Under each long rail of a hospital child cot hangs the lock for a lowering side. This piece carries the lock's lever and guides the side's catch.

Datum: the lever's pivot, x along the cot, y up.

- Rail's underside: y = 47, 20 mm wide; weld to it.
- Pivot: M6 screw at (0, 0). Lever's stop: M6 screw at (-1.9, 21.9).
- Catch: rises from below, centred on x = 20 but up to 3 mm off. Its neck is 6 wide and 6.35 high, and rests at y = 20 when locked. Behind the neck is a head 14 wide, which must not be pulled outward past this piece.
- The catch must be able to rise 15 mm from there, and be stopped before 18 mm.

Loads: about 600 N down at the pivot; 500 N along x at each screw, in opposite directions; up to 510 N from the neck along x; up to 250 N outward, square to the x-y plane, from the head. 1200 a year.

The rail, both screws and the catch's path lie in one plane, so a flat plate will do: 4.76 mm S355, laser cut, welded on edge under the rail and powder coated.

The slot is 7.5 mm wide, which leaves 0.75 mm at each side of the neck and holds back the 14 mm head. It ends at y = 43. With the neck's top at 26.35 when locked, the catch can rise 16.65 mm.

Below y = 18 the slot opens into a mouth. One side flares by 5 mm; the other slopes away to the pivot's hub. A catch that arrives off line is gathered in.

The prong beyond the slot is the weak member. A push of 510 N, about 20 mm below the slot's end, gives 10 N m; at 9 mm wide the prong bears 157 MPa. The head's outward pull of 250 N bends it the thin way, across 4.76 mm: even if the prong took all of it at the same height, 5 N m would give 147 MPa. S355 yields at 355 MPa.

Both screws get 6.4 mm holes. The pivot's sits in a round hub of 10 mm radius, and the corners at the mouth are rounded.

The part in FreeCAD (millimetres):

```python
"""Latch bracket. Its slot centres the catch, keeps the side from being pulled outward, and ends the lift."""

import math

import FreeCAD as App
import Part
from FreeCAD import Vector

FRAME_Z = 595  # underside
PIVOT_X = -20
PIVOT_Z = 548
BRACKET_T = 4.76
HUB_R = 10
LEVER_R = 2
SLOT_W, SLOT_FROM, SLOT_TO, MOUTH, PRONG_W = 7.5, 18, 43, (5, 8), 9
STOP_R = 22
STOP_ANGLE = 95
STOP_AT = (STOP_R * math.cos(math.radians(STOP_ANGLE)), STOP_R * math.sin(math.radians(STOP_ANGLE)))
SCREW_HOLE = 6.4

left, right, top = -PIVOT_X - SLOT_W / 2, -PIVOT_X + SLOT_W / 2, FRAME_Z - PIVOT_Z
tip = SLOT_FROM - MOUTH[1]
bottom = -BRACKET_T / 2

hub = Part.Arc(Vector(-HUB_R, 0, bottom), Vector(0, -HUB_R, bottom), Vector(HUB_R, 0, bottom)).toShape()
outline = Part.makePolygon([
    Vector(x, y, bottom)
    for x, y in [(HUB_R, 0), (left, SLOT_FROM), (left, SLOT_TO), (right, SLOT_TO), (right, SLOT_FROM), (right + MOUTH[0], tip),
                 (right + PRONG_W, tip), (right + PRONG_W, top), (-HUB_R, top), (-HUB_R, 0)]
])
plate = Part.Face(Part.Wire([hub] + outline.Edges)).extrude(Vector(0, 0, BRACKET_T))

# upright edges at the slot mouth and the prong tip have their middle at z = 0
mouth_box = App.BoundBox(left - 1, tip - 1, -1, right + PRONG_W + 1, SLOT_FROM + 1, 1)
plate = plate.makeFillet(LEVER_R, [e for e in plate.Edges if mouth_box.isInside(e.CenterOfMass)])

holes = [
    Part.makeCylinder(SCREW_HOLE / 2, BRACKET_T + 2, Vector(x, y, bottom - 1))
    for x, y in [(0, 0), STOP_AT]
]

result = plate.cut(holes)
Part.show(result)
```
